Left pedal arm of a stepper. Datum: the point where the arm's centreline crosses its pivot axis; distances run backward from there.

- Pivot: a welded sleeve, 38 mm outside, square to the arm's length and rising outward to the left at 20 degrees.
- Pedal: rests on a top face 12.5 mm above the centreline, in a channel that narrows upward from 51.4 to 50.5 mm, with M5 screws at 208 and 272 mm. Its shell closes at 373 mm.
- Underside, 12.5 mm below the centreline: a 48 x 40 mm wear pad at 95 mm, a 40 x 46 mm damper plate at 295 mm, and a bumper with a round top 22 mm across and an M5 screw at 358 mm.
- Load: 1,180 N at 240 mm, held by pivot and damper, which bends the arm with up to 115 N m. No yielding at 1.5 times that.
- Powder coated before the screws go in. Keep it light. 50,000 a year.

Top and bottom faces 25 mm apart, in a channel 50.5 mm wide at its narrowest, suit stock 50 x 25 mm rectangular tube. In S355 with a 1.5 mm wall its section modulus is about 1,800 mm³, so 115 N m gives 64 MPa. Tripled at a screw hole and taken at 1.5 times the load, that is still only 288 MPa against 355.

The front is coped to the 38 mm sleeve along its 20 degree slope. I saw the tube off 6 mm behind the pivot axis, not at the sleeve's back, so that the walls wrap partly round the sleeve and lengthen the weld.

A 1.5 mm wall can't hold an M5 thread, so the screws go into blind rivet nuts. Their bodies are 7 mm, and the holes 7.2 mm to leave room for the powder coat: two in the top, one underneath. The tube ends at 370 mm, just past the bumper's top and inside the pedal's shell.

The part in OpenSCAD (millimetres):

```openscad
// Left arm.

$fn = 96;

LEFT = 1;
BOX_W = 50;  // the arm's tube: width, height, corner radius
BOX_H = 25;
BOX_R = 3;
ARM_WALL = 1.5;
SLOPE = 20;
SLEEVE_D = 38;
ARM_L = 370;
COPE_BACK = 6;  // the arm is sawn off this far behind the axle
BUMPER_X = -358;
RIVNUT_HOLE = 7.2;  // with room for the powder coat
OVAL_X = -240;
PEDAL_SCREW_XS = [OVAL_X - 32, OVAL_X + 32];

eps = 0.01;

// extra lengthens the bar at both ends
module box_bar(w, h, r, extra = 0) {
    translate([-ARM_L - extra, 0, 0])
        rotate([90, 0, 90])
            linear_extrude(ARM_L - COPE_BACK + 2 * extra)
                offset(r)
                    square([w - 2 * r, h - 2 * r], center = true);
}

side = LEFT;

module sleeve() {
    rotate([side * SLOPE - 90, 0, 0])
        cylinder(d = SLEEVE_D, h = 2 * BOX_W, center = true);
}

module pedal_holes() {
    for (x = PEDAL_SCREW_XS)
        translate([x, 0, 0])
            cylinder(d = RIVNUT_HOLE, h = BOX_H);
}

module bumper_hole() {
    translate([BUMPER_X, 0, -BOX_H])
        cylinder(d = RIVNUT_HOLE, h = BOX_H);
}

difference() {
    box_bar(BOX_W, BOX_H, BOX_R);
    box_bar(BOX_W - 2 * ARM_WALL, BOX_H - 2 * ARM_WALL, BOX_R - ARM_WALL, extra = eps);
    sleeve();
    pedal_holes();
    bumper_hole();
}
```
